- Closes the front end of a low transport vehicle. Datum: the vehicle's centre, at floor level.
- Outline: an R500 arc, blended by R100 corners into sides 750 mm apart. Side panels begin 259 mm ahead of centre.
- Height: from the floor plate's underside at 30 mm to the top cover at 262 mm. Nothing may hang below 25 mm, for ramps.
- A battery, 404 mm wide over its brackets and from 66 to 222 mm high, comes out forwards. A separate screwed lid covers that opening.
- It carries two 22 mm push buttons, an antenna with an M12 stud, a strip lamp at each corner (22 mm high behind the sheet, with a 9 mm nose through it), and a rubber safety edge along the foot with a 4 mm lead.
- Caster wheels, 75 mm high, stand behind the corners and must be reachable for cleaning.
- Rims welded inside it hold it: M5 screws go up through the floor plate into the lower one, and down through the top cover into the upper.
- 200 a year, with no money for moulds.

Without moulds, a curved panel means rolled sheet. DC01 of 1.5 mm is laser-cut flat with every opening in it, then rolled to R500 and R100, with a 2 mm straight land between the radii. The pieces in the battery's opening and in the caster cut-outs stay in on small tabs until the sheet is rolled, or it would kink where these openings begin. It runs from 28.5 to 262 mm and leaves a 1 mm seam at each side panel.

The battery sets the large opening: 500 mm along the curve, which is 479 mm straight across, and from 62 to 232 mm high. M5 clinch nuts beside it take the lid's screws.

The buttons sit 295 mm along the curve from the middle, at 234 mm height, outside the lid. Slots 10 mm high follow the corners for the lamps. The antenna has a 12.5 mm hole and the safety edge's lead a 6 mm one.

Cut-outs up to 90 mm high bare the casters at both corners. The panel is powder-coated once its stiffening rims are welded in.

The part in CadQuery (millimetres):

```python
"""Front panel."""

import math
import cadquery as cq

BODY_R, BODY_W, CORNER_R = 500, 750, 100
SHELL_T, SHELL_TOP = 1.5, 262
BASE_Z = 30
SKIRT_Z = BASE_Z - SHELL_T  # the nose clears the foot of a 5 degree ramp by 8
SEAM_X = 260
ROLL_FLAT = 2  # straight land between the two rolled radii
END_ANGLE = math.asin((BODY_W / 2 - CORNER_R) / math.hypot(BODY_R - CORNER_R, ROLL_FLAT)) - math.atan2(ROLL_FLAT, BODY_R - CORNER_R)
ARC_END = BODY_R * END_ANGLE  # lengths along the shell count from the middle of an end
CORNER_END = ARC_END + ROLL_FLAT + CORNER_R * (math.pi / 2 - END_ANGLE)
CUTOUT_FROM = 335
CUTOUT_TOP = 90
CUTOUT_R = 15
LAMP_FROM = 325
LAMP_TO = CORNER_END + 20
LAMP_Z = 200
LAMP_H = 10
EDGE_LEAD = (-150, 48)
BUTTON_HOLE = 22.3
STOP_AT = (-200, 234)
ANTENNA_AT = [(345, 150), (-345, 150)]  # on the front and the rear panel, both at the left corners
ANTENNA_THREAD = 12
HATCH_OPENING, HATCH_LAP = (250, 62, 232), (18, 8)  # half length, from, to; overlap at its ends and along its edges
HATCH_SCREWS = [(side * (HATCH_OPENING[0] + HATCH_LAP[0] / 2), z) for side in (-1, 1) for z in (74, 220)]
FRONT_STOP_AT, RELEASE_AT = (295, STOP_AT[1]), (-295, STOP_AT[1])
CLINCH = {4: (5.4, 7.9), 5: (6.4, 8.7)}  # hole, body


def polar(r, angle):
    return (r * math.cos(angle), r * math.sin(angle))


def on_shell(s, z=0, inset=0):
    """The plane on the front end's outside at length s from its middle: x along the shell, y up, z outward."""
    run, side = abs(s), math.copysign(1, s)
    angle = min(run, ARC_END) / BODY_R
    point = cq.Vector(*polar(BODY_R, angle))
    point += cq.Vector(-math.sin(angle), math.cos(angle)) * min(max(run - ARC_END, 0), ROLL_FLAT)
    centre = point - cq.Vector(*polar(CORNER_R, angle))
    angle += max(min(run, CORNER_END) - ARC_END - ROLL_FLAT, 0) / CORNER_R
    point = centre + cq.Vector(*polar(CORNER_R - inset, angle)) - cq.Vector(max(run - CORNER_END, 0), 0)
    return cq.Plane(
        origin=(point.x, side * point.y, z),
        xDir=(-side * math.sin(angle), math.cos(angle), 0),
        normal=(math.cos(angle), side * math.sin(angle), 0),
    )


def band(s0, s1, outer, inner, z0, z1):
    """Strip along the shell from s0 to s1, between two insets and two heights."""
    breaks = [side * s for s in (ARC_END, ARC_END + ROLL_FLAT, CORNER_END) for side in (-1, 1)]
    stations = sorted([s0, s1, *(s for s in breaks if s0 < s < s1)])

    def at(s, inset):
        origin = on_shell(s, 0, inset).origin
        return (origin.x, origin.y)

    def follow(plan, stops, inset):
        for a, b in zip(stops, stops[1:]):
            if (on_shell(a).zDir - on_shell(b).zDir).Length < 1e-6:
                plan = plan.lineTo(*at(b, inset))
            else:
                plan = plan.threePointArc(at((a + b) / 2, inset), at(b, inset))
        return plan

    plan = cq.Workplane("XY", origin=(0, 0, z0)).moveTo(*at(s0, outer))
    plan = follow(plan, stations, outer).lineTo(*at(s1, inner))
    return follow(plan, stations[::-1], inner).close().extrude(z1 - z0)


def shell_opening(panel, s0, s1, z0, z1, r):
    """Cuts an opening with corner radius r, square to the rolled sheet, in an end panel."""
    panel = panel.cut(band(s0 + r, s1 - r, -6, 6, z0, z1))
    for s in (s0 + r, s1 - r):
        end = cq.Workplane(on_shell(s, (z0 + z1) / 2))
        end = end.slot2D(z1 - z0, 2 * r, 90) if z1 - z0 > 2 * r else end.circle(r)
        panel = panel.cut(end.extrude(6, both=True))
    return panel


def shell_hole(panel, point, diameter):
    """Drills a hole square to the rolled sheet."""
    return panel.cut(cq.Workplane(on_shell(*point)).circle(diameter / 2).extrude(-6))


SEAM_S = CORNER_END + on_shell(CORNER_END).origin.x - SEAM_X


def end_panel():
    """What both rolled ends share: caster cut-outs, lamp slots, and the hole for the safety edge's lead."""
    panel = band(-SEAM_S, SEAM_S, 0, SHELL_T, SKIRT_Z, SHELL_TOP)
    for side in (-1, 1):
        panel = shell_opening(panel, *sorted((side * CUTOUT_FROM, side * (SEAM_S + 2 * CUTOUT_R))), 0, CUTOUT_TOP, CUTOUT_R)
        panel = shell_opening(panel, *sorted((side * LAMP_FROM, side * LAMP_TO)), LAMP_Z - LAMP_H / 2, LAMP_Z + LAMP_H / 2, LAMP_H / 2)
    return shell_hole(panel, EDGE_LEAD, 6)


half, z0, z1 = HATCH_OPENING
panel = shell_opening(end_panel(), -half, half, z0, z1, 4)
for point in (FRONT_STOP_AT, RELEASE_AT):
    panel = shell_hole(panel, point, BUTTON_HOLE)
panel = shell_hole(panel, ANTENNA_AT[0], ANTENNA_THREAD + 0.5)
for point in HATCH_SCREWS:
    panel = shell_hole(panel, point, CLINCH[5][0])

result = panel
```
